- Closes the right rear of a switchgear cabinet and ties its cross members together. Datum: y from the cabinet's front, z from the floor, mm.
- Field: y 780–1450, z 0–2250. The next panel stands flat against the outside.
- Inner members have Ø5 holes (y; z): floor 840/1120/1400; 20. Roof 1120/1400; 2230. Lifting beam 835/875; 2209/2228. Busbar wall 1355; 1320/1600/1880/2160. Cross members 1010; 150/190, 1093; 660/700, 1428; 1105/1145.
- Front seam, y 780: Ø9 holes 22 inboard, z 60/245/430/610/830/1050/1270/1340/1620/1900/2180.
- Removable rear covers, y 1450: Ø6.6 holes 16 inboard, z 72/402/732/1062/1187/1517/1847/2177.
- Next panel: M10 bolts at y 1400, z 300/1000/1900. Its bushings project 120 through its opening, y 820–1290, z 1275–2170.
- Crane lift: 1.8 kN from the lifting beam.
- Damp rooms; 300 a year.

This is a large flat wall with two seams, so I cut it from 2 mm galvanised DX51D and fold an inward flange on each upright edge: 40 mm at the front seam, 45 mm at the rear. The coating deals with the damp and saves painting.

The next panel touches the outside, so nothing may stand proud there. All Ø5 rivet holes are countersunk to Ø7.6. The lifting beam's 1.8 kN falls on four rivets, 450 N each.

Both flanges are interrupted for 4 mm at half height, which keeps the long folds straight. The front flange stops 45 mm above the floor and 40 mm below the top, clear of the floor and roof flanges.

The busbar window repeats the neighbour's opening, with 10 mm corners. The front flange has plain Ø9 holes for M8 bolts. The rear flange has Ø8.7 holes for M6 clinch nuts, because the covers come off from outside and nobody can hold a nut behind them.

The model, in FreeCAD:

```python
"""Right rear side."""

import FreeCAD as App
import Part
from FreeCAD import Vector
from math import cos, radians

RIGHT = Vector(1, 0, 0)
LEFT = Vector(-1, 0, 0)
REAR = Vector(0, 1, 0)
FRONT = Vector(0, -1, 0)
DEPTH = 1450
T = 2  # sheet; bends have an inside radius of one thickness
BEND = 2 * T
LIP, LIP_HOLE = 35, 20  # a riveted flange, and its row of holes
ROOF_Z, SEAM_Y, SEAM_LIP, REAR_LIP = 2250, 780, 40, 45
SEAM_Z = (LIP + 10, ROOF_Z - LIP - 5)
BUS_WINDOW = ((820, 1290), (1275, 2170))
BUS_BACK_Y = 1335
LIFT_Y = 855
LIFT_LIP = 50
COUPLING = ((1400, 300), (1400, 1000), (1400, 1900))  # y and z of the M10 bolts to the next panel or the row's end cover
BEAM_WIDTH, CLEAT_Y, CLEAT_Z = 80, 990, 170
COVER_Z = (10, 1125)
COVER_HEIGHT = 1114
WALL_Y = SEAM_Y - T
SPOUT_SEAT = 155
BRANCH_Y = WALL_Y + SPOUT_SEAT  # rear face of the bars in the contact boxes
SENSOR_Z = 680
SENSOR_LENGTH = 140
CLEAR = {8: 9, 10: 11}
CLINCH = {6: (8.7, 11, 4)}  # shank, body, height
RIVET_HOLE, RIVET_SINK = 5, 7.6


def about(middle, size):
    return middle - size / 2, middle + size / 2


def spread(first, last, count):
    return [first + (last - first) * k / (count - 1) for k in range(count)]


def row(xs, ys, zs):
    """Places at every combination of the x, y and z given."""
    return [Vector(x, y, z) for x in xs for y in ys for z in zs]


COUPLING_HOLES = [Vector(0, y, z) for y, z in COUPLING]
FLOOR_RIVETS = row([0], (840, 1120, 1400), [LIP_HOLE])
ROOF_RIVETS = row([0], (1120, 1400), [ROOF_Z - LIP_HOLE])
BUS_BACK_RIVETS = row([0], [BUS_BACK_Y + LIP_HOLE], spread(1320, 2160, 4))
BEAM_RIVETS = row([0], [CLEAT_Y + LIP_HOLE], about(CLEAT_Z, BEAM_WIDTH / 2)) + row([0], [DEPTH - T - LIP_HOLE], about(COVER_Z[1], BEAM_WIDTH / 2))
SENSOR_BEAM_RIVETS = row([0], [BRANCH_Y + SENSOR_LENGTH + LIP_HOLE], about(SENSOR_Z, BEAM_WIDTH / 2))
LIFT_RIVETS = row([0], about(LIFT_Y, BEAM_WIDTH / 2), (ROOF_Z - T - LIP_HOLE, ROOF_Z - T - LIFT_LIP + 11))
SEAM_X = -22
SEAM_BOLTS = row([SEAM_X], [WALL_Y], spread(60, 430, 3))
WALL_BOLTS = row([SEAM_X], [WALL_Y], spread(610, 1270, 4))
PARTITION_BOLTS = row([SEAM_X], [WALL_Y], spread(1340, 2180, 4))
REAR_COVER_BOLTS = [Vector(-16, DEPTH + T, z + dz) for z in COVER_Z for dz in spread(62, COVER_HEIGHT - 62, 4)]


def window(us, vs, radius):
    """A block with rounded corners that passes through the sheet."""
    block = Part.makeBox(3 * T, us[1] - us[0], vs[1] - vs[0], Vector(-2 * T, us[0], vs[0]))
    return block.makeFillet(radius, [e for e in block.Edges if e.BoundBox.XLength > T])


def flange(edge, place, span, height):
    """Folds a flange to the left on the edge that faces edge; place is the coordinate of its outer face."""
    def point(x, depth):
        return Vector(x, place - edge.y * depth, span[0])

    def middle(r):
        return point(-BEND + r * cos(radians(45)), BEND - r * cos(radians(45)))

    a, b = point(0, BEND), point(-BEND, 0)
    c, d = point(-height, 0), point(-height, T)
    e, f = point(-BEND, T), point(-T, BEND)
    section = Part.Wire([
        Part.Arc(a, middle(BEND), b).toShape(),
        Part.makeLine(b, c),
        Part.makeLine(c, d),
        Part.makeLine(d, e),
        Part.Arc(e, middle(BEND - T), f).toShape(),
        Part.makeLine(f, a),
    ])
    return Part.Face(section).extrude(Vector(0, 0, span[1] - span[0]))


def drill(places, d, way, depth=9):
    """Holes under fasteners at these places."""
    return [Part.makeCylinder(d / 2, depth, p, way) for p in places]


def countersink(places):
    """Holes for flush rivets, which let the panels stand side by side."""
    sink = (RIVET_SINK - RIVET_HOLE) / 2
    return [
        Part.makeCylinder(RIVET_HOLE / 2, 2 * T, p, LEFT).fuse(Part.makeCone(RIVET_SINK / 2, RIVET_HOLE / 2, sink, p, LEFT))
        for p in places
    ]


def make_right_rear_side():
    sheet = Part.makeBox(T, DEPTH - SEAM_Y - 2 * BEND, ROOF_Z, Vector(-T, SEAM_Y + BEND, 0))
    flanges = []
    for edge, y, (low, high), lip in ((FRONT, SEAM_Y, SEAM_Z, SEAM_LIP), (REAR, DEPTH, (0, ROOF_Z), REAR_LIP)):
        for span in ((low, COVER_Z[1] - T), (COVER_Z[1] + T, high)):  # a slit at half height keeps the long folds straight
            flanges.append(flange(edge, y, span, lip))
    side = sheet.multiFuse(flanges).removeSplitter()
    side = side.cut(window(*BUS_WINDOW, 10))  # the next panel's bushing plate closes it
    holes = countersink(FLOOR_RIVETS + ROOF_RIVETS + BUS_BACK_RIVETS + BEAM_RIVETS + SENSOR_BEAM_RIVETS + LIFT_RIVETS)
    holes += drill(SEAM_BOLTS + WALL_BOLTS + PARTITION_BOLTS, CLEAR[8], REAR)
    holes += drill(COUPLING_HOLES, CLEAR[10], LEFT)
    holes += drill(REAR_COVER_BOLTS, CLINCH[6][0], FRONT)
    return side.cut(holes).removeSplitter()


result = make_right_rear_side()
Part.show(result)
```
